The lift arms of a dredging robot turn on one long shaft across the chassis. This part, one at each side, carries the shaft in the chassis side plate. Distances are from the robot's middle, along the shaft.

- Side plate: 8 mm structural steel, from 212 to 220 mm.
- Inboard neighbour: the arm's bronze bush, whose flange ends at 207 mm. It must turn freely, yet this part should keep the arm from wandering sideways.
- Shaft: 24.96 mm diameter, ending at 234.8 mm. A 36 mm washer is screwed to each end, and should stop the shaft from sliding or turning.
- Load: up to 13 kN across the shaft, when the lift cylinders pull at full pressure.
- Both supports must line up well enough for the shaft to slide through by hand.
- The surroundings are wet and gritty. Two per robot, 80 a year.

An 8 mm plate alone would bear on too little shaft, so a thick ring is welded into it. It is turned and parted from S355 bar, which welds well to the side plate, and is painted with the chassis. Its bore and end faces are masked first, as a 0.07 mm film of paint would fill the bore's play.

The length is set by its neighbours. It starts at 207.3 mm, which leaves the arm's bush 0.3 mm of side play. It ends at 235 mm, 0.2 mm beyond the shaft. The end washer therefore clamps against the ring, and its screw holds the shaft still. That gives 27.7 mm of length, of which the bore's 1 mm chamfers leave 25.7 mm to bear on the shaft. At 13 kN the pressure is 13,000 / (25 x 25.7) = 20 MPa, which is low for a shaft that doesn't turn here.

The bore is 25.1 mm, 0.14 mm over the shaft, for small errors of line. Welding both rings on a common mandrel keeps them within that. The 45 mm outside leaves a 10 mm wall, and a full face under the 36 mm washer.

CAD program (CadQuery, mm):

```python
"""Pivot boss. Drawn from its outer end, which lies 235 mm from the robot's middle; z points outward."""

import cadquery as cq

PIVOT_BORE = 25.1
SHAFT_L = 470
ARM_X = 180
BOSS_D = 45
BOSS_L = 48
BUSH_FLANGE = 3

PIVOT_BOSS_L = SHAFT_L / 2 - ARM_X - BOSS_L / 2 - BUSH_FLANGE - 0.3

result = (
    cq.Workplane("XY")
    .circle(BOSS_D / 2)
    .circle(PIVOT_BORE / 2)
    .extrude(-PIVOT_BOSS_L)
    .edges("%CIRCLE")
    .chamfer(1)
)
```
